Technicians reach a robot's circuit boards through an opening in the back of its plastic torso. The opening needs a removable cover that looks like part of the skin.
- Skin: straight lines join two flat outlines of the form |x/a|^2.4 + |y/b|^2.4 = 1. At height 262 mm, a = 144, b = 99.5, centre y = 46.5; at 815 mm, a = 194, b = 143, centre y = 109.
- Opening: 200 × 310 mm, centred at height 503 on the back and square to the skin there, corner radius 3.
- Support: ledges behind both long edges, 3.65 mm below the skin, with M3 threads square to the skin at each screw; their axes meet the skin 91 mm to each side, at the middle and 146 mm above and below.
- Torso of rigid PVC; 5 to 40 °C; wiped daily; silver like the torso.
- 200 a year.

The cover is a shallow, curved panel, which suits thermoforming: one simple mould, and no injection tool for 200 a year. ABS takes paint, doesn't swell in damp air, and grows with heat much as the PVC round it does.

At 3.5 mm thick it lies on the ledges 0.15 mm below the skin, so it looks flush and no edge catches a cloth. A gap of 1.2 mm along the edges absorbs the scatter of forming and trimming: the panel is 197.6 × 307.6 mm. Its corners are rounded to a radius of 2 mm, which gives them the full 1.2 mm too. Square ones would clear the opening's 3 mm radii by only 0.45 mm, and touch once two adjoining edges lie 0.3 mm too far out, which trimming can easily exceed.

Six countersunk M3 screws keep the heads level with the surface. Their 3.4 mm holes sit 7.8 mm from the edges. The pair at mid-height keeps the long sides from bowing off the ledges.

The part in CadQuery (millimetres):

```python
"""Door. In the door's own frame: z out of the back."""

import math
import cadquery as cq

CLEAR = {3: 3.4, 4: 4.5, 5: 5.5, 6: 6.6, 8: 9}  # ISO 273, medium
WALL = 3.5
SEAM = 1.2  # gap round a cover
CORNER_R = 2  # keeps the gap at the opening's corners, whose radius is 3
SUNK_HEAD = 6.72  # ISO 10642 M3
WAIST = (144, 262, -53, 262, 146, 262, 2.4)
CHEST = (194, 815, -34, 815, 252, 815, 2.4)
FOOT_TOP = (137.5, 231, -50, 231, 137, 231, 2.4)  # the row below the waist
SHOULDER = (195, 823, -33.625, 821.75, 253, 823, 2.4)  # the row above the chest
DOOR_W, DOOR_H, DOOR_Z = 200, 310, 503
DOOR_SCREWS = [(91, t * 146) for t in (1, 0, -1)]  # one side


def ring(half, z_side, front, z_front, back, z_back, fullness, count=32):
    """The points of one row, from the middle of the back."""
    points = []
    for k in range(count):
        c, s = -math.sin(k * math.tau / count), math.cos(k * math.tau / count)
        r = (abs(c) ** fullness + abs(s) ** fullness) ** (-1 / fullness)
        points.append(cq.Vector(
            half * r * c,
            (front + back) / 2 + (back - front) / 2 * r * s,
            z_side + (z_back - z_front) / 2 * s + ((z_back + z_front) / 2 - z_side) * s * s,
        ))
    return points


def loop(points):
    return cq.Edge.makeSpline(points, periodic=True, parameters=list(range(len(points) + 1)))


def section(below, row, above, depth):
    """The row's outline, so deep under the skin."""
    points, sunk = ring(*row), []
    for j, (a, p, b) in enumerate(zip(ring(*below), points, ring(*above))):
        up = (p - a).normalized() + (b - p).normalized()
        along = points[(j + 1) % len(points)] - points[j - 1]
        sunk.append(p - along.cross(up).normalized() * depth)
    return loop(sunk)


# The door's place on the back: z is the skin's normal and y points up
rise, lean = CHEST[5] - WAIST[5], CHEST[4] - WAIST[4]
DOOR = cq.Location(cq.Plane(
    origin=(0, WAIST[4] + lean * (DOOR_Z - WAIST[5]) / rise, DOOR_Z),
    xDir=(-1, 0, 0),
    normal=(0, rise, -lean),
))

# The torso's wall between waist and chest
waist_out, waist_in = (section(FOOT_TOP, WAIST, CHEST, depth) for depth in (0, WALL))
chest_out, chest_in = (section(WAIST, CHEST, SHOULDER, depth) for depth in (0, WALL))
skin = cq.Face.makeRuledSurface(waist_out, chest_out)
shell = cq.Shell.makeShell([
    skin,
    cq.Face.makeRuledSurface(waist_in, chest_in),
    cq.Face.makeRuledSurface(waist_out, waist_in),
    cq.Face.makeRuledSurface(chest_out, chest_in),
])
wall = cq.Solid.makeSolid(shell).moved(DOOR.inverse)
skin = skin.moved(DOOR.inverse)


def spot(x, y):
    """Where a line along the door's z meets the skin, as a place whose z is the skin's normal."""
    line = cq.Edge.makeLine(cq.Vector(x, y, 50), cq.Vector(x, y, -50))
    point = max((v.Center() for v in line.intersect(wall).Vertices()), key=lambda p: p.z)
    normal = skin.normalAt(point)
    return cq.Location(cq.Plane(origin=point, normal=normal * math.copysign(1, normal.z)))


countersink = (
    cq.Workplane("XZ")
    .polyline([
        (0, -WALL - 1),
        (CLEAR[3] / 2, -WALL - 1),
        (CLEAR[3] / 2, (CLEAR[3] - SUNK_HEAD) / 2),
        (SUNK_HEAD / 2 + 1, 1),
        (0, 1),
    ])
    .close()
    .revolve(360, (0, 0), (0, 1))
    .val()
)

half_w = DOOR_W / 2 - SEAM
half = (
    cq.Workplane("XY", origin=(-half_w / 2, 0, 5))
    .rect(half_w, DOOR_H - 2 * SEAM)
    .extrude(-50)
    .edges("|Z and <X")
    .fillet(CORNER_R)
)

door = cq.Workplane(obj=wall).intersect(half)
for x, y in DOOR_SCREWS:
    door = door.cut(cq.Workplane(obj=countersink.moved(spot(-x, y))))

result = door.mirror("YZ", union=True)
```
